The suction plate of a block gripper gives way by 5 mm on four sliding plungers. Each plunger needs a guide in the tool's frame, an 8 mm aluminium plate; this is that guide.

Datum: the frame's rear face, z pointing to the block. The frame has a 19 mm hole, and around it four M4 threads on a 28 mm circle. The plunger is 12 mm thick and runs in two plain bushes, 14 mm outside and 15 mm long. At rest, a washer on its tail stops against the guide at z = −42. A spring of 16 mm outside and 13.2 mm inside diameter must find its seat at z = 8.

In the worst stop a plunger brings 47 N m of bending. All four must slide freely together. 800 a year.

Bending is carried by the distance between the bushes, so they go to the two ends of a 50 mm sleeve, 34 mm apart at their centres. Each then takes 47 / 0.034 = 1,380 N, or 7.7 MPa on its bore.

A 38 mm flange, 6 mm thick, screws to the frame's rear. Behind it the sleeve stands free. The rear bush bends it there with 1,380 N × 28 mm; with 18 mm outside and 14 mm inside that is 107 MPa, which C45 carries easily and aluminium would not for long.

The front end passes through the frame and ends flush with it, as the spring's seat. It is 18 mm in a 19 mm hole, and the screw holes are 4.5 mm. So each sleeve can shift by a quarter millimetre, find its line on the plunger, and then be tightened.

It is turned and drilled. The bore is honed straight through, which puts both bushes in line. Zinc keeps off rust.

The model, in OpenSCAD:

```openscad
// Plunger sleeve.

$fn = 96;

CLEAR_M4 = 4.5;
UPRIGHT_X = -20;
UPRIGHT = [92, 250, 10];
PLATE_X = 38;
FRAME_T = 8;
FRAME_X = UPRIGHT_X + UPRIGHT[2];
PLUNGER_L = 90;
PLUNGER_SLEEVE = 18;
PLUNGER_BUSH = [12, 14, 15];
PLUNGER_FLANGE = [38, 6];
PLUNGER_RING_R = 14;
PLUNGER_RING_COUNT = 4;
PLATE_GAP = PLATE_X - FRAME_X - FRAME_T;
PLUNGER_END = FRAME_T + PLATE_GAP - PLUNGER_L;
lead = 0.3;  // chamfer of every outer corner
eps = 0.5;

// The section of the sleeve as (radius, height).
module sleeve_section() {
    r = PLUNGER_SLEEVE / 2;
    bore = PLUNGER_BUSH[1] / 2;
    flange = PLUNGER_FLANGE[0] / 2;
    under = -PLUNGER_FLANGE[1];

    polygon([
        [bore + lead, PLUNGER_END],
        [r - lead, PLUNGER_END],
        [r, PLUNGER_END + lead],
        [r, under],
        [flange - lead, under],
        [flange, under + lead],
        [flange, -lead],
        [flange - lead, 0],
        [r, 0],
        [r, FRAME_T - lead],
        [r - lead, FRAME_T],
        [bore + lead, FRAME_T],
        [bore, FRAME_T - lead],
        [bore, PLUNGER_END + lead]
    ]);
}

// flange screws
module flange_holes() {
    for (k = [0 : PLUNGER_RING_COUNT - 1])
        rotate([0, 0, 360 * k / PLUNGER_RING_COUNT])
            translate([PLUNGER_RING_R, 0, -PLUNGER_FLANGE[1] - eps])
                cylinder(d = CLEAR_M4, h = PLUNGER_FLANGE[1] + 2 * eps);
}

difference() {
    rotate_extrude() sleeve_section();
    flange_holes();
}
```
